We want a cover for the hydraulic pack that sits between two chassis rails. It also carries the battery charger and has to come off with four screws.

Datum: top of the rails, on the line of the rear screws. The rails take M6 at 130 mm either side of centre, on that line and 564 mm ahead of it. Separate side panels stand at ±148 mm. Each has an M6 button-head screw 343 mm ahead and 103 mm above the rails, whose head stands 3.3 mm in toward the centre.

Underneath, hoses rise to 136 mm above the rails between 115 and 183 mm ahead, and to 101 mm as far as 285 mm ahead. They leave to the rear within ±105 mm of centre, up to 101 mm high, and move as a cylinder swings close behind. A 9 mm power cable crosses over both rear screws, 30 mm above the rails, and bows forward between them. Two more, one from each side, run 7 mm above the rails and 15 mm behind those screws, then turn forward 95 mm from centre.

The charger, 2.6 kg and 154 x 262 mm, lies crosswise on top, centred 102 mm ahead. It is held by M5 screws from below on a 100 x 200 pattern, and its leads drop through 110 mm left of centre. Splashes, the odd knock. 60 a year.

One folded strip makes front, slope, top and back, with a foot at each end; the separate side panels close the flanks. At 60 a year, five folds in 2 mm DC01 cost less than a tool or a welded box. It is 292 mm wide, which leaves 2 mm to each side panel. That alone isn't enough to lift it out: the screw heads there stand in 3.3 mm above the slope, so a straight edge catches under one by 1.3 mm. Each edge of the slope therefore has a notch 20 mm long and 5 mm deep, centred 343 mm ahead, which passes the head with 3.7 mm to spare.

The flat top stands 140 mm above the rails, just over the tallest hoses. Ahead of it the sheet slopes down at 17 degrees, as the hoses there are lower. The flat is 160 mm long, and the charger overhangs its front fold by 4 mm, which does no harm.

The back wall has an opening 220 wide and 110 high for the hoses, open at the bottom. The panel can therefore be lifted off without undoing a hose, once all three power cables are pushed back off the rear foot; the lower two lap its inner corners by about 5 mm. The moving hoses would chafe on the cut edge, so a clip-on rubber trim, 420 mm long, covers it from just above the foot. It takes 1.5 mm of the opening at the top and each side, which leaves the hoses 7.5 mm above and 3.5 mm at each side. The cut leaves the rear foot as two 36 mm tabs, one for each screw. Laser-cut holes take the charger's screws, and a 24 mm hole its leads.

CAD program (CadQuery, mm):

```python
"""Centre panel. X forward, Y left, Z up. The origin is on the flat top under the charger's centre: 102 ahead of the brief's datum and 140 above it."""

import cadquery as cq

CLEAR = {3: 3.4, 4: 4.5, 5: 5.5, 6: 6.6, 8: 9, 10: 11, 12: 13.5}
FRAME_TOP = 210
RAIL_W = 40
RAIL_OUT = 150
RAIL_Y, RAIL_IN = RAIL_OUT - RAIL_W / 2, RAIL_OUT - RAIL_W
SHEET, BEND_R = 2, 3
HOSE_WAY = (2 * RAIL_IN, 110, 12)  # its edge gets a clip-on rubber trim
PANEL_BACK, PANEL_KNEE, PANEL_FRONT, PANEL_TOP, PANEL_LIP, PANEL_FOOT = -760, -600, -226, 350, 236, 26
PANEL_SCREWS_X = (PANEL_BACK - 15, PANEL_FRONT + 15)
NOTCH_X, NOTCH_L, NOTCH_DEPTH = PANEL_SCREWS_X[0] + 343, 20, 5  # passes the heads of the side panels' screws
CHARGER_X = -673
CHARGER_SCREWS = [(x, y) for x in (-50, 50) for y in (-100, 100)]
CHARGER_LEADS = 110
BOTH = (1, -1)


def folded(t, r, *points, width, datum=(0, 0)):
    """A sheet t thick that lies to the left of the points (x, z), with inside radius r at each fold."""
    spots = [cq.Vector(x - datum[0], z - datum[1]) for x, z in points]
    normals = [cq.Vector(a.y - b.y, b.x - a.x).normalized() for a, b in zip(spots, spots[1:])]
    near, far, folds = [spots[0]], [spots[0] + normals[0] * t], []
    for spot, a, b in zip(spots[1:], normals, normals[1:]):
        inward = a.cross(b).z > 0
        near.append(spot)
        far.append(spot + (a + b) * (t / (1 + a.dot(b))))
        folds += [(near[-1], r + t * inward), (far[-1], r + t * (not inward))]
    near.append(spots[-1])
    far.append(spots[-1] + normals[-1] * t)

    sheet = (
        cq.Workplane("XZ")
        .workplane(offset=-width / 2)
        .polyline([(v.x, v.y) for v in near + far[::-1]])
        .close()
        .extrude(width)
    )
    for v, radius in folds:
        sheet = sheet.edges(cq.selectors.NearestToPointSelector((v.x, 0, v.y))).fillet(radius)
    return sheet


foot = FRAME_TOP + SHEET
half_width = RAIL_OUT - SHEET - 2
panel = folded(
    SHEET,
    BEND_R,
    (PANEL_FRONT + PANEL_FOOT, foot),
    (PANEL_FRONT, foot),
    (PANEL_FRONT, PANEL_LIP),
    (PANEL_KNEE, PANEL_TOP),
    (PANEL_BACK, PANEL_TOP),
    (PANEL_BACK, foot),
    (PANEL_BACK - PANEL_FOOT, foot),
    width=2 * half_width,
    datum=(CHARGER_X, PANEL_TOP),
)

way_w, way_h, way_r = HOSE_WAY
hose_way = (
    cq.Workplane("XY")
    .box(3 * PANEL_FOOT, way_w, 2 * way_h)
    .edges("|X")
    .fillet(way_r)
    .translate((PANEL_BACK - CHARGER_X, 0, FRAME_TOP - PANEL_TOP))
)
panel = panel.cut(hose_way)

panel = (
    panel.copyWorkplane(cq.Workplane("XY"))
    .pushPoints([(x - CHARGER_X, s * RAIL_Y) for x in PANEL_SCREWS_X for s in BOTH])
    .hole(CLEAR[6])
    .pushPoints(CHARGER_SCREWS)
    .hole(CLEAR[5])
    .pushPoints([(0, CHARGER_LEADS)])  # charger leads
    .hole(24)
)

fall = (PANEL_TOP - PANEL_LIP) / (PANEL_FRONT - PANEL_KNEE)
slope = cq.Plane(
    origin=(NOTCH_X - CHARGER_X, 0, (PANEL_KNEE - NOTCH_X) * fall),
    xDir=(0, 1, 0),
    normal=(fall, 0, 1),
)
notches = (
    cq.Sketch()
    .push([(s * half_width, 0) for s in BOTH])
    .rect(2 * NOTCH_DEPTH, NOTCH_L)
    .reset()
    .vertices()
    .fillet(2)
)
panel = panel.cut(
    cq.Workplane(slope).workplane(offset=-1.5 * SHEET).placeSketch(notches).extrude(3 * SHEET)
)

result = panel
```
